House the electrics of a foam cutter, 100 a year. The box stands on the inner face of a steel upright, over a slot of 40 x 150 mm in it. Datum: the box's middle; x backward, y up. Beams limit it to x -60, the upright's edge to x 55. The slot's middle is at y -9.

Five M4 studs on the upright, on 3 mm spacers: (-42, -74), (42, -36), (42, 30), (17, 92) and (-42, 88).

Inside:
- a 12 V supply, 99 x 82 x 30 mm, with M3 holes at 74 x 62, on 5 mm spacers that let air pass under it;
- a controller, 98 x 50 mm, with holes at 70 x 42, their middle 10 mm forward of the board's.

In the walls:
- a C14 inlet at the rear;
- a 20 mm keyed mains switch on top;
- four leads leaving below.

A separate lid with a 50 mm fan, blowing inward, closes the side away from the upright. Up to 40 W goes in. Mains must stay apart from the controller, the metal must be earthed, and no finger may reach inside.

Earthed metal around mains calls for steel, and 100 a year for a folded sheet. A cross of 1 mm DC01 is laser cut, its four walls are folded up, and it is powder coated. Outside it measures 104 x 202 x 55 mm, so it clears both limits in x.

The height follows from the order inside. Mains inlet and switch are at the top, the supply with its earthed case is in the middle, and the controller is at the bottom, right above the four lead openings. Those openings have two flats, so that strain-relief bushes can't turn.

The fan's air leaves through 15 holes in the floor, most of them over the upright's slot, and six in the rear wall beside the controller. Each is 5.5 mm wide, too small for a finger.

The floor also has the holes for studs, supply, clinched standoffs and an earth stud. Those for clinched parts are drilled after cutting, to keep their edges sharp. They and the earth points are masked for the coat.

The part in build123d (millimetres):

```python
"""Control box. x and y start at its middle, z at the floor's outer face, and z runs toward the lid."""

import math
from build123d import *

CLEAR = {3: 3.4, 4: 4.5, 5: 5.5, 6: 6.6}
SHEET_BREAK = 0.2
BOX_W = 104
BOX_H = 202
BOX_D = 55
BOX_T = 1
BOX_R = 1
BOX_STUDS = [(-42, -74), (42, -36), (42, 30), (17, 92), (-42, 88)]
BOX_VENT_D = 5.5
BOX_VENTS = [(x, first + 13 * k) for x, first in ((-17, 7), (-3, 14), (11, 7)) for k in range(5)]
REAR_VENTS = [(-78 + 13 * k, z) for z in (18, 31) for k in range(3)]  # y, z: they draw the fan's air over the drivers
LID_SCREW_Y, LID_SCREW_Z, TAPPING_PILOT = (-88, 30), 48.5, 2.3
ROCKER_AT = (-5, 24)
INLET_AT = (74, 25)
SUPPLY_AT = (-9, 2.5)
EARTH_AT = (-26, 64)
SMALL_BUSH, LARGE_BUSH = (8, 7.3, 1.6, 11, 4.8, 12), (11.1, 10, 1.6, 14.1, 6, 15)  # hole, its flats, thickest panel, head, its height, length
BUSH_Z, BUSHES = 43, [(12, SMALL_BUSH), (-38, SMALL_BUSH), (-24, SMALL_BUSH), (-10, LARGE_BUSH)]  # USB, X switch, X motor, mast
BOARD_AT = (0, -73)
BOARD_HOLES = [(x, y) for x in (-45, 25) for y in (-21, 21)]
STANDOFF_D = 4.2
STANDOFFS = [(BOARD_AT[0] + x, BOARD_AT[1] + y) for x, y in BOARD_HOLES]
SUPPLY_HOLES = [(x, y) for x in (-37, 37) for y in (-31, 31)]
ROUND_ROCKER_SWITCH_HOLE = 20  # hole in the panel
ROUND_ROCKER_SWITCH_KEY = (2.3, 0.9)  # width and depth of the hole's notch, which keeps the switch from turning
IEC_INLET_CUT_W = 27.5  # cut-out width
IEC_INLET_CUT_H = 32  # cut-out height
IEC_INLET_CUT_R = 2  # largest corner radius of the cut-out
IEC_INLET_SCREWS = [-20, 20]  # screws from the middle, along x


def outline(corners):
    """A polygon through (x, y, corner radius)."""
    with BuildSketch() as sketch:
        with BuildLine():
            Polyline(*[c[:2] for c in corners], close=True)
        make_face()
        for x, y, r in corners:
            if r:
                fillet(sketch.vertices().sort_by_distance((x, y, 0))[0], r)
    return sketch.sketch


ROCKER_PLACE = Pos(ROCKER_AT[0], BOX_H / 2, ROCKER_AT[1]) * Rot(-90, 0, 0)
INLET_PLACE = Pos(BOX_W / 2, *INLET_AT) * Rot(0, 90, -90)
BUSH_PLACES = [Pos(x, -BOX_H / 2, BUSH_Z) * Rot(90, 0, 0) for x, _ in BUSHES]
LID_SCREW_PLACES = [Pos(s * BOX_W / 2, y, LID_SCREW_Z) * Rot(0, s * 90, 0) for s in (-1, 1) for y in LID_SCREW_Y]


def channel(width, height):
    """The section of a U bent from the box's sheet, by its outer sizes."""
    outer, inner = width / 2, width / 2 - BOX_T
    return outline([(-outer, height, 0), (-outer, 0, BOX_R + BOX_T), (outer, 0, BOX_R + BOX_T), (outer, height, 0),
                    (inner, height, 0), (inner, BOX_T, BOX_R), (-inner, BOX_T, BOX_R), (-inner, height, 0)])


def bent_sheet(width, height, length):
    """That U along y, with its cut edges broken."""
    with BuildPart() as sheet:
        with BuildSketch(Plane.XZ):
            add(channel(width, height))
        extrude(amount=length / 2, both=True)
        chamfer(sheet.edges().filter_by(Plane.XZ) + sheet.edges().filter_by(Axis.Y).group_by(Axis.Z)[-1], SHEET_BREAK)
    return sheet.part


def is_vent_rim(edge):
    return edge.geom_type == GeomType.CIRCLE and math.isclose(edge.radius, BOX_VENT_D / 2)


def box_floor_holes():
    """Diameter and places: vents, the frame's studs, supply, standoffs, earth stud."""
    supply = [(SUPPLY_AT[0] - y, SUPPLY_AT[1] + x) for x, y in SUPPLY_HOLES]
    return [(BOX_VENT_D, BOX_VENTS), (CLEAR[5], BOX_STUDS), (CLEAR[3], supply), (STANDOFF_D, STANDOFFS), (4, [EARTH_AT])]


def box_rear_holes():
    """Diameter and places (y, z): vents, the inlet's screws."""
    return [(BOX_VENT_D, REAR_VENTS), (CLEAR[3], [(INLET_AT[0] + y, INLET_AT[1]) for y in IEC_INLET_SCREWS])]


def two_flats(d, across):
    with BuildSketch() as sketch:
        Circle(d / 2)
        Rectangle(2 * d, across, mode=Mode.INTERSECT)
    return sketch.sketch


def rocker_outline(play=0):
    """The mains switch's keyed hole, or with play its body."""
    width, depth = ROUND_ROCKER_SWITCH_KEY
    with BuildSketch() as sketch:
        Circle(ROUND_ROCKER_SWITCH_HOLE / 2 - play)
        Rectangle(width - 2 * play, ROUND_ROCKER_SWITCH_HOLE / 2 + depth - play, align=(Align.CENTER, Align.MIN))
    return sketch.sketch


with BuildPart() as box:
    add(bent_sheet(BOX_W, BOX_D - BOX_R, BOX_H - 2 * (BOX_R + BOX_T)))
    add(bent_sheet(BOX_H, BOX_D, BOX_W - 2 * (BOX_R + BOX_T)), rotation=(0, 0, 90))
    for d, places in box_floor_holes():
        with Locations(*places):
            Hole(d / 2, BOX_T)
    for d, places in box_rear_holes():
        with Locations(*[Pos(BOX_W / 2, *at) * Rot(0, 90, 0) for at in places]):
            Hole(d / 2, BOX_T)
    with Locations(*LID_SCREW_PLACES):
        Hole(TAPPING_PILOT / 2, BOX_T)
    extrude(ROCKER_PLACE * rocker_outline(), -BOX_T, mode=Mode.SUBTRACT)
    for place, (_, size) in zip(BUSH_PLACES, BUSHES):
        extrude(place * two_flats(*size[:2]), -BOX_T, mode=Mode.SUBTRACT)
    with BuildSketch(INLET_PLACE):  # IEC 60320 C14 inlet
        RectangleRounded(IEC_INLET_CUT_W, IEC_INLET_CUT_H, IEC_INLET_CUT_R)
    extrude(amount=-BOX_T, mode=Mode.SUBTRACT)
    chamfer(box.edges().filter_by(is_vent_rim), SHEET_BREAK)

result = box.part
```
